- When a care bed's side rail is up, a sprung hook grips this cross bar and holds the rail there.
- It permanently joins two links whose inner faces are 169 mm apart.
- In each link, on the bar's axis, sits an M8 pivot screw. Its tip stands 1 mm proud of the inner face and must stay free. Outside the links the two screws turn in bushes, 202 mm apart from middle to middle, which carry the bar's load.
- The hook, 6 mm thick, pulls at mid-length with 2.2 kN when the rail is pushed outward with 500 N.
- Pushed inward, the rail's arm rests on the bar at 44.5 mm to either side of the middle. The arm's back edges stop 8 mm from the axis.
- 80 a year; splashes and frequent wiping.

The arm's stop distance of 8 mm makes this a 16 mm round bar. What remains is to see whether that is strong enough. With the pivots' bushes taken as hinges, 2.2 kN in the middle gives 2,200 × 202 / 4 = 111 N m. Over a section modulus of 402 mm³ that is about 276 MPa. Mild steel would yield at 235 MPa, so the bar is S355, which yields at 355 MPa. The welded ends give little relief, since the links can turn with them.

Bright bar comes round and smooth, which the hook needs to slide over it. It only has to be sawn to 169 mm and drilled. Each end gets an 8.5 mm hole, 3 mm deep before the drill's cone, so the screw's tip has room and the weld can close round the rim. The bar is coated together with its links.

CAD program (FreeCAD, mm):

```python
"""Catch bar."""

import FreeCAD as App
import Part
from FreeCAD import Vector

CATCH_D = 16
LINK_T = 12
BAR_HALF = 96.5
Y = Vector(0, 1, 0)


def make_catch_bar():
    bar = Part.makeCylinder(CATCH_D / 2, 2 * (BAR_HALF - LINK_T), Vector(0, LINK_T - BAR_HALF, 0), Y)
    for s in (-1, 1):
        way = Vector(0, -s, 0)
        bore = Part.makeCylinder(8.5 / 2, 3, Vector(0, s * (BAR_HALF - LINK_T), 0), way)  # room for the pivot's tip
        tip = Part.makeCone(8.5 / 2, 0, 2.5, Vector(0, s * (BAR_HALF - LINK_T - 3), 0), way)
        bar = bar.cut(bore).cut(tip)
    return bar.removeSplitter()


result = make_catch_bar()
Part.show(result)
```
